We need a shaft for the two steering cams of a pool cleaner. It must drop between the gearbox walls from above, with everything already on it; the bearings are then pushed in through the walls.

From the middle, in mm: the walls' inner faces are at ±55.4. The bearings have a 4.25 bore, begin at ±51.4 and are closed at ±55.6. A driven wheel is keyed from −7 to 7, the right cam from 35.8 to 51.2 and the left cam from −35.8 to −51.2. All have 6.12 mm D-shaped bores with the flat 2.16 from the axis, all facing the same way; both ends of each bore open at 45° to 6.6 mm. The driven wheel's sleeve reaches on to 35.7 and keeps the right cam from sliding inward. A gear with a 6.25 bore runs free between −22.8 and −7.3.

Each cam needs up to 1.2 N m, never both at once, and is pushed sideways with about 60 N near its bearing. 0.3 rpm, chlorinated water, 20,000 a year.

Bright 316 bar of 6 mm already has the right diameter and stands chlorine, so only the ends and the flats need work.

Dropping in between the walls sets the length: 110.2 mm, with 0.3 mm to spare at each end. A 4 mm journal, 3.9 mm long, is turned on each end. The shoulders at ±51.2 mm leave 0.2 mm to each bearing, so the end play is 0.4 mm in all.

Two flats, 2.1 mm from the axis, are milled in from the ends on the same side. The right one runs to −6.8 mm, where its end stops the driven wheel. The left one ends at −36 mm. Between them the bar stays round for the free gear.

Even on the 5.1 mm circle that fits inside the flat, 1.2 N m gives 46 MPa in torsion. At the journal's root 60 N × 2.1 mm gives 20 MPa in bending. Both are low for this steel.

The part in build123d (millimetres):

```python
"""Cam shaft."""

import math
from build123d import *

DRAFT = math.tan(math.radians(0.6))
CHAMFER = 0.5
STACK_X = -30.7
STACK_STEP = 7.9
CAM_WHEEL_X = STACK_X + 3 * STACK_STEP
SHAFT_D = 6
SHAFT_FLAT = 2.1
JOURNAL_D, JOURNAL_X, CAM_SHAFT_END = 4, 51.2, 55.1  # the cam shaft is lowered between the walls with all its wheels on
CAM_HUB_X = 35.8


def figure(plane, points):
    """A closed sketch. A point is (u, v), (u, v, radius of its corner), or (u, v, a point on the arc that leads to it)."""
    path = []
    for before, point, after in zip([points[-1], *points], points, [*points[1:], points[0]]):
        here, extra = Vector(*point[:2]), point[2] if len(point) > 2 else None
        if isinstance(extra, tuple) or not extra:
            path.append((here, extra or None))
            continue
        a, b = (Vector(*before[:2]) - here).normalized(), (Vector(*after[:2]) - here).normalized()
        half = math.acos(a.dot(b)) / 2
        path.append((here + a * extra / math.tan(half), None))
        path.append((here + b * extra / math.tan(half), here + (a + b).normalized() * extra * (1 / math.sin(half) - 1)))
    edges = [Edge.make_three_point_arc(p, via, q) if via else Edge.make_line(p, q) for (p, _), (q, via) in zip(path, [*path[1:], path[0]])]
    return plane * Face(Wire(edges))


def lathe(points, at=Plane.XY, mode=Mode.ADD):
    """A (radius, height) outline, revolved about the plane's normal."""
    revolve(figure(Plane(at.origin, at.x_dir, -at.y_dir), points), Axis(at.origin, at.z_dir), mode=mode)


def slab(us, vs, base, tip, r=0, draft=DRAFT, at=Plane.XY, mode=Mode.ADD):
    """A block of these sizes at height base that narrows by its draft toward height tip."""
    ends = []
    for height, t in ((base, 0), (tip, draft * abs(tip - base))):
        (u0, u1), (v0, v1), radius = sorted(us), sorted(vs), r and r - t
        ends.append(figure(at.offset(height),
                           [(u0 + t, v0 + t, radius), (u1 - t, v0 + t, radius), (u1 - t, v1 - t, radius), (u0 + t, v1 - t, radius)]))
    loft(ends, ruled=True, mode=mode)


def shaft_flat(flat, z0, z1):
    slab((flat, flat + 5), (-5, 5), z0, z1, 0, 0, mode=Mode.SUBTRACT)


def cam_shaft_flats():
    """(Shoulder, end) of each; the cam gear runs on the round between them."""
    return (CAM_WHEEL_X + 0.2, JOURNAL_X), (-CAM_HUB_X - 0.2, -JOURNAL_X)


r, journal, end = SHAFT_D / 2, JOURNAL_D / 2, CAM_SHAFT_END
half = [(0, end), (journal - CHAMFER, end), (journal, end - CHAMFER), (journal, JOURNAL_X), (r - CHAMFER, JOURNAL_X),
        (r, JOURNAL_X - CHAMFER)]
with BuildPart() as part:
    lathe([*half, *[(u, -v) for u, v in reversed(half)]])
    for span in cam_shaft_flats():
        shaft_flat(SHAFT_FLAT, *span)

result = part.part
```
